Two sealed ball bearings, 35 × 55 × 10, carry a drive sleeve that turns at up to 98 rpm round a 35 mm shaft, which itself only swings slowly, by half a turn at most. Something has to keep their inner rings apart.

The sleeve has a shoulder for each outer ring. The shoulders are 99.6 mm apart, and each bearing is pressed in from its own end, the second one by both rings together. Between the shoulders the sleeve's bore is 48 mm. The inner rings measure 41.4 mm over their outside.

A cap on the shaft later clamps the whole row of inner rings with about 10 kN. That force must not pass through the balls. It is dry in there, and we need 40 a year.

The length decides everything here. At 100 mm the tube is 0.4 longer than the shoulders are apart, so the second bearing meets the tube before its outer ring reaches the shoulder. The clamping force then runs from inner ring to tube to inner ring, and the balls stay out of it.

Aluminium tube, 6061-T6, is enough: 10 kN on its chamfered end face, a ring of 40 by 36.5 mm or 210 mm², gives 48 MPa. The outside stays within the inner rings, so it can't rub on the seals, and it is 3.5 mm clear of the turning sleeve. The bore slides over the shaft with 0.5 mm to spare.

Each piece is faced to length on the lathe, with both end faces held to 0.05 mm, and chamfered.

The part in build123d (millimetres):

```python
"""Bearing spacer."""

import math
from build123d import *

LEAD_IN = 0.5
BEARINGS = {"6000": (10, 26, 8), "6002": (15, 32, 9), "6204": (20, 47, 14), "61904": (20, 37, 9), "61907": (35, 55, 10),
            "61814": (70, 90, 10), "32008": (40, 68, 19)}  # ISO 15 and ISO 355: bore, outside, width
GEAR_Z = (192, 208)
HUB_NOSE = 312


def stepped(start, steps, inside=False, edge=LEAD_IN):
    """The (r, z) line of a turned skin: from z = start, steps of (diameter, up to z), with two diameters for a taper; each outer corner has a chamfer."""
    line, z, out = [], start, -1 if inside else 1
    sizes = [d if isinstance(d, tuple) else (d, d) for d, _ in steps]
    free = [(-out * math.inf,) * 2]
    for (_, before), (a, b), (after, _), (_, end) in zip(free + sizes, sizes, sizes[1:] + free, steps):
        first, last = [edge if a == b != 0 and out * (a - other) > 3 * edge else 0 for other in (before, after)]
        line += [(a / 2 - out * first, z), (a / 2, z + first), (b / 2, end - last), (b / 2 - out * last, end)]
        z = end
    return [p for k, p in enumerate(line) if not k or p != line[k - 1]]


def section(start, outside, bore=None, edge=LEAD_IN):
    """Half the section of a turned piece, to be revolved about z."""
    inner = stepped(start, bore or [(0, outside[-1][1])], True, edge)
    with BuildSketch(Plane.XZ) as half:
        with BuildLine():
            Polyline(*stepped(start, outside, False, edge), *reversed(inner), close=True)
        make_face()
    return half.sketch


SLEEVE_BEARINGS = (GEAR_Z[0] + BEARINGS["61907"][2], HUB_NOSE - BEARINGS["61907"][2])  # their inner faces
SPACER_D = 41
SPACER_PROFILE = (SLEEVE_BEARINGS[0], [(SPACER_D, SLEEVE_BEARINGS[1])], [(35.5, SLEEVE_BEARINGS[1])])

with BuildPart() as spacer:
    revolve(section(*SPACER_PROFILE), Axis.Z)

result = spacer.part
```
